- Purpose: carries the type and order code of a small pneumatic gripper, readable on the arm.
- Sits on the flat top of an anodised aluminium block. Datum: middle of the block's rear edge, x forward.
- Flat width there: 17 mm, centred.
- Countersunk screw holes, 3.3 across, must stay open: two at x 3, 6 either side of centre, and one on the centre line at x 22.5.
- The gripper works in a 10 mm gap, and the block takes 9 of it.
- Meets oil mist, release agent and 60 °C; no load.
- One per gripper: 1,500 a year.

Polyester film stands oil and 60 °C, and self-adhesive sheet can be cut on a simple steel-rule die. At 0.1 mm thick it brings the block to 9.1 mm, well inside the gap.

The screw holes leave 20.85 − 4.65 = 16.2 mm free along the block. A 15 mm square fits there with about 0.6 mm to spare at each end, and leaves 1 mm at each side of the flat. Being square, it can be stuck on in any quarter turn that suits the print. The corners have a 1 mm radius, because sharp ones lift first when the gripper is wiped.

The part in build123d (millimetres):

```python
"""Label. The origin is the middle of its underside, which lies on the block's top at x 12.8 from the rear edge, on the centre line."""

from build123d import *

LABEL_W = 15
LABEL_R = 1
LABEL_T = 0.1

with BuildPart() as label:
    with BuildSketch():
        RectangleRounded(LABEL_W, LABEL_W, LABEL_R)
    extrude(amount=LABEL_T)

result = label.part
```
